In a driverless tug, the left drive module sits under a level shelf that also carries that side's electrics. Datum: tug's middle x = 0, drive axle y = 0, millimetres.

- Joins the spine's face at x = -88, cross walls at y = -320 and 320, and corner posts whose inner faces are at x = -248.8. Top face 180 above the floor.
- The drive arm's hanger joins it from below at x = -204, y = -250; the hanger's foot is tied elsewhere.
- A 10 mm spring rod passes at (-212, 110) and pushes up with as much as 330 N.
- Servo drive: M4 at 70 x 134, centred on (-174, -222).
- Equipment rail: M4 at (-180, 35) and (-180, 161).
- Circuit board: M3 at 100 x 80, centred on (-185, -50).
- Motor cables rise at (-128, -125) through a 40 mm grommet made for a 4 mm wall.
- Once the drive module is in, no one can reach underneath.
- Dry, dusty hall. 200 a year.

The shelf is both a structural web and a mounting plate, so I make it one flat piece, 160.8 x 640 mm, laser-cut from 4 mm S235 and welded along its neighbours. The grommet also wants that thickness.

The hardest local load is the spring rod, 124 mm from the spine. 330 N there gives 41 N m. Spread at 45 degrees over 248 mm of plate, that is about 62 MPa, so no rib is needed.

Nuts below could not be held, so every equipment hole is tapped in the plate itself. 4 mm gives an M4 screw more than five threads. The rod's hole is 11 mm, a plain clearance, because nuts above and below clamp the rod.

The threads are plugged while the welded frame is powder-coated.

The model, in FreeCAD:

```python
"""Left shelf."""

import FreeCAD as App
import Part
from FreeCAD import Vector

HALF = 270
SEAM = 321
COVER_T = 1.2
SKIN_X = HALF - COVER_T
PLATE = 4
BAY = 84  # half the clear width between the spines
SPINE_X = BAY + PLATE
BULK_Y = SEAM - 1
POST = 20
GROMMET_HOLE = 40
RISER_Y = -125  # the motor cables come up through the shelf here
SPRING_X, SPRING_Y = 212, 110
MOTOR_X = 128
DRIVE_AT = (174, -222)
DRIVE_HOLES = (70, 134)
RAIL_X = 180
POWER_RAIL, SIGNAL_RAIL = (18, 236), (98, 156)  # y and length
RAIL_SCREW_IN = 15
BOARD_AT = (-185, -50)
BOARD_HOLES = (100, 80)
CLEARANCE = {3: 3.4, 4: 4.5, 5: 5.5, 6: 6.6, 8: 9, 10: 11}
SIDES = (-1, 1)


def grid(pitches, centre=(0, 0)):
    """The four corners of a hole pattern."""
    return [(centre[0] + a * pitches[0] / 2, centre[1] + b * pitches[1] / 2) for a in SIDES for b in SIDES]


def circles(points, d):
    """Round holes through the plate."""
    return [Part.makeCylinder(d / 2, PLATE + 2, Vector(x, y, -1)) for x, y in points]


def rail_screws(side):
    y, length = POWER_RAIL if side > 0 else SIGNAL_RAIL
    return [(side * RAIL_X, y + end * (length / 2 - RAIL_SCREW_IN)) for end in SIDES]


def drive_screws(side):
    return grid(DRIVE_HOLES, (side * DRIVE_AT[0], DRIVE_AT[1]))


side = -1

inner, outer = SPINE_X, SKIN_X - POST
plate = Part.makeBox(outer - inner, 2 * BULK_Y, PLATE, Vector(min(side * inner, side * outer), -BULK_Y, 0))
holes = circles([(side * MOTOR_X, RISER_Y)], GROMMET_HOLE)
holes += circles([(side * SPRING_X, SPRING_Y)], CLEARANCE[10])
holes += circles(drive_screws(side) + rail_screws(side), 4)
if side < 0:
    holes += circles(grid(BOARD_HOLES, BOARD_AT), 3)

result = plate.cut(holes)
Part.show(result)
```
